- Carries the coiled charging cable on the outside of a robot's rear panel.
- Datum: the centre of a front plate, 349 × 117 mm with corners of 24.5 mm radius, that keeps the cable from slipping off; x across, y up.
- The panel lies 55 mm behind that plate. The saddle joins the two and must stay inside the plate's outline.
- The cable is 27 mm thick. Two turns hang side by side, and it may not bend tighter than 75 mm at its centreline.
- The plate needs to stand at least 30 mm above the cable's seat.
- Screwdrivers reach the plate from behind, through 10 mm paths at (±145, -41) and (±110, 6).
- A user may tug with 250 N. Rain and sun.
- 300 a year.

Two turns of cable need 54 mm, so the 55 mm gap is just wide enough and the saddle fills it from panel to plate. One strip of 2 mm DC01, cut by laser and rolled at two shoulders, does that with no seam where the cable rubs.

The shoulders have an outer radius of 70 mm, which bends the cable's centreline to 83.5 mm. The strip is 318 mm wide outside, 31 mm less than the plate. Its top lies at y = 20, so the plate stands 38 mm above it.

The shape is an arch, open below. All four screwdriver paths run inside it, and rain drains out. Its legs end at y = -56, near the plate's lower edge, which gives long welds against the tug.

The plate's round lower corners set the strip's width (`SADDLE_W`). A strip of 344 mm would fit between the plate's straight sides, but its legs' ends would stand out past the corners by up to 6.6 mm, and the last 8 mm of each leg would have no plate to be welded to. At 318 mm the ends lie 0.7 mm inside the corners, and the upper screwdriver paths still clear the shoulders by 3 mm.

The part in build123d (millimetres):

```python
"""Hanger saddle."""

from build123d import *

HANGER_Z = 956
HANGER_GAP, HANGER_SHEET, SADDLE_W, SADDLE_ZS, SADDLE_R = 55, 2, 318, (900, 976), 70  # the width keeps the legs' ends inside the plate's round corners


def outline(points, radii=None, plane=Plane.XY):
    """A polygon whose corners are rounded by radii, a dictionary of corner number and radius."""
    with BuildSketch(plane) as sketch:
        Polygon(*points, align=None)
        for k, r in (radii or {}).items():
            fillet(sketch.vertices().sort_by_distance(points[k])[0], r)
    return sketch.sketch


def strip(points, t, r, plane=Plane.XY):
    """The section of a bent sheet: one face runs through points, the metal lies to their left, r is the inner radius."""
    near = [Vector(p) for p in points]
    ways = [(b - a).normalized() for a, b in zip(near, near[1:])]
    lefts = [Vector(-w.Y, w.X) for w in ways]
    far = [p + (a + b) * (t / (1 + a.dot(b))) for p, a, b in zip(near, lefts[:1] + lefts, lefts + lefts[-1:])]
    radii = {}
    for k, (a, b) in enumerate(zip(ways, ways[1:]), 1):
        radii[k], radii[2 * len(near) - 1 - k] = (r + t, r) if a.cross(b).Z > 0 else (r, r + t)
    return outline([(p.X, p.Y) for p in near + far[::-1]], radii, plane)


x, (low, high) = SADDLE_W / 2, (z - HANGER_Z for z in SADDLE_ZS)
with BuildPart() as saddle:
    extrude(strip([(x, low), (x, high), (-x, high), (-x, low)], HANGER_SHEET, SADDLE_R - HANGER_SHEET), HANGER_GAP, dir=(0, 0, -1))

result = saddle.part
```
